A floating plate links the two stages of a planetary gearbox: three planets drive it, and it drives a sun gear. It has no bearing of its own and runs at 600 rpm in grease.
- Planet pins: three of 8 mm on a 36 mm circle, held firmly and pointing rearward. Each carries 370 N at peak, 4.7 mm behind the plate's rear face.
- Sun gear: enters from the front. Its shank has 24 teeth of module 0.8, thinned by 0.04, topped to 19.42 mm over a length of 4 mm. It must be tight. Torque 20 N m.
- Room: a ring of 56.4 mm bore around it; 4.2 mm between the washers behind and in front, of which 0.2 is running play.
- Yearly quantity 5,000.

This is a plain disc, 52 mm in diameter and 4 mm thick, turned from 42CrMo4 bar. It clears the ring by 2.2 mm all round, and leaves 4 mm of metal outside each pin hole.

The pins are held at one end only, so their holes matter most. They are 7.975 mm, 0.025 mm tight, and reamed in one set-up to share the load evenly. At peak a pin presses the mouth of its hole with about 160 MPa, which tempered steel takes.

The centre is broached to match the sun's teeth, with a major diameter of 19.4 mm, so the sun's lands are 0.02 mm tight. The flanks then carry 20 N m without a key. A lead-in on the front guides the sun, and one on the rear of each hole guides its pin. Between spline and pin holes 4.3 mm remains.

CAD program (CadQuery, mm):

```python
"""First carrier."""

from math import acos, cos, degrees, radians, sin, tan
import cadquery as cq

EDGE = 0.6
PIN_PRESS = 0.025
MODULE, PRESSURE_ANGLE, THINNING = 0.8, 20, 0.04
RING_TEETH = 72
SUN_TEETH, PLANETS = {1: 18, 2: 24}, {1: 3, 2: 4}
PLANET_TEETH = {s: (RING_TEETH - z) // 2 for s, z in SUN_TEETH.items()}
ORBIT = {s: MODULE * (z + PLANET_TEETH[s]) / 2 for s, z in SUN_TEETH.items()}
PIN_D = 8
PIN_LEAD = 0.2
CARRIER_D, CARRIER_T = {1: 52, 2: 54}, {1: 4, 2: 8}
SPLINE_D, SPLINE_BORE = 19.4, 18.1  # the second sun's teeth, topped, are its spline


def polar(radius, angle):
    return radius * cos(radians(angle)), radius * sin(radians(angle))


def toothed(teeth, low, high, root, crest, thinning):
    """Involute flanks from radius low to high, joined by arcs through root and crest. A tooth lies on +x."""
    alpha = radians(PRESSURE_ANGLE)
    base = base_radius(teeth)
    half = 90 / teeth + degrees(tan(alpha) - alpha - thinning / (MODULE * teeth))
    radii = [low + (high - low) * (k / 4) ** 2 for k in range(5)]
    flank = [(r, half - degrees(tan(acos(base / r)) - acos(base / r))) for r in radii]
    pitch = 360 / teeth
    outline = cq.Workplane("XY").moveTo(*polar(low, -flank[0][1]))
    for tooth in range(teeth):
        middle = tooth * pitch
        up = [polar(r, middle - angle) for r, angle in flank]
        down = [polar(r, middle + angle) for r, angle in flank]
        outline = (
            outline.spline(up[1:], includeCurrent=True)
            .threePointArc(polar(crest, middle), down[-1])
            .spline(down[-2::-1], includeCurrent=True)
            .threePointArc(polar(root, middle + pitch / 2), polar(low, middle + pitch - flank[0][1]))
        )
    return outline.close()


def base_radius(teeth):
    return polar(MODULE * teeth / 2, PRESSURE_ANGLE)[0]


def spline_hole(depth):
    return (
        toothed(SUN_TEETH[2], SPLINE_BORE / 2, SPLINE_D / 2, SPLINE_BORE / 2, SPLINE_D / 2, THINNING)
        .extrude(depth)
        .rotate((0, 0, 0), (0, 0, 1), 180 / SUN_TEETH[2])
    )


hole = (PIN_D - PIN_PRESS) / 2
carrier = (
    cq.Workplane("XY")
    .circle(CARRIER_D[1] / 2)
    .extrude(CARRIER_T[1])
    .edges("%CIRCLE")
    .chamfer(EDGE)
    # lead-in for the sun
    .faces(">Z")
    .workplane(origin=(0, 0, 0))
    .cskHole(SPLINE_BORE - 2, SPLINE_D + 2 * PIN_LEAD, 90)
    .cut(spline_hole(CARRIER_T[1]))
    .faces("<Z")
    .workplane(origin=(0, 0, 0))
    .polarArray(ORBIT[1], 0, 360, PLANETS[1])
    .cskHole(2 * hole, 2 * (hole + PIN_LEAD), 90)
)

result = carrier
```
